Please design the front board of a bookcase plinth. It closes the plinth, shows a traditional polished dark face and helps to carry the stack.

Take the floor, the centreline and the bookcase's rear face as datums. The plinth's two sides are 15 mm thick, with outer faces 434 mm from the centreline and front edges 366.5 mm from the rear. A deck rests on the board at 127 mm above the floor and reaches 372 mm from the rear. At each end a decorative block, 28 wide, 127 high and 12 thick, is glued to your front face. That face lies 379 mm from the rear, and the blocks' outer edges are 437 mm from the centreline.

The loaded stack weighs about 1,470 N; allow half of it on this board. Heated rooms. 300 a year.

The face has to look like furniture, while the load is small: 735 N on a strip 13 mm wide and over 800 mm long is under 0.1 N/mm². Solid mahogany, planed, crosscut, routed and varnished, suits both.

The board is 874 x 127 x 20 mm, so its ends finish flush with the decorative blocks and 3 mm outside the plinth's sides. Rebates 18 mm wide and 7.5 mm deep in the back receive the sides' front edges. They locate the sides for gluing and leave 12.5 mm of wood in front, which hides the edges.

Between the blocks a field stands 3 mm proud. It is 818 mm long, so it exactly fills the space between them, and 109 mm high, which leaves a plain 18 mm fascia under the deck. The field's top edge is rounded to 2 mm.

The part in FreeCAD (millimetres):

```python
"""Plinth front. Lies face up: a raised field between the corners, under a plain fascia.

x runs from the centreline and y up from the floor; z runs forward from the face that lies 379 mm from the rear.
"""

import FreeCAD as App
import Part
from FreeCAD import Vector

WIDTH = 868
PLINTH_H = 127
SIDE_T = 15
LAP = SIDE_T / 2
INNER = WIDTH - 2 * SIDE_T
PLINTH_W = 874
FIELD = 3
FASCIA_H = 18
CORNER_W = 28
PLINTH_T = 20
HANDS = (-1, 1)

front = Part.makeBox(PLINTH_W, PLINTH_H, PLINTH_T, Vector(-PLINTH_W / 2, 0, -PLINTH_T))

field_w = PLINTH_W - 2 * CORNER_W
field_h = PLINTH_H - FASCIA_H
field = Part.makeBox(field_w, field_h, FIELD, Vector(-field_w / 2, 0, 0))
top_edges = [
    e for e in field.Edges
    if e.CenterOfMass.y > field_h - 0.01 and e.CenterOfMass.z > FIELD - 0.01
]
field = field.makeFillet(FIELD - 1, top_edges)
front = front.fuse(field)

# rebates for the sides
rebate_w = PLINTH_W - INNER
rebates = [
    Part.makeBox(
        rebate_w, PLINTH_H, LAP,
        Vector(s * PLINTH_W / 2 - rebate_w / 2, 0, -PLINTH_T),
    )
    for s in HANDS
]

result = front.cut(rebates).removeSplitter()
Part.show(result)
```
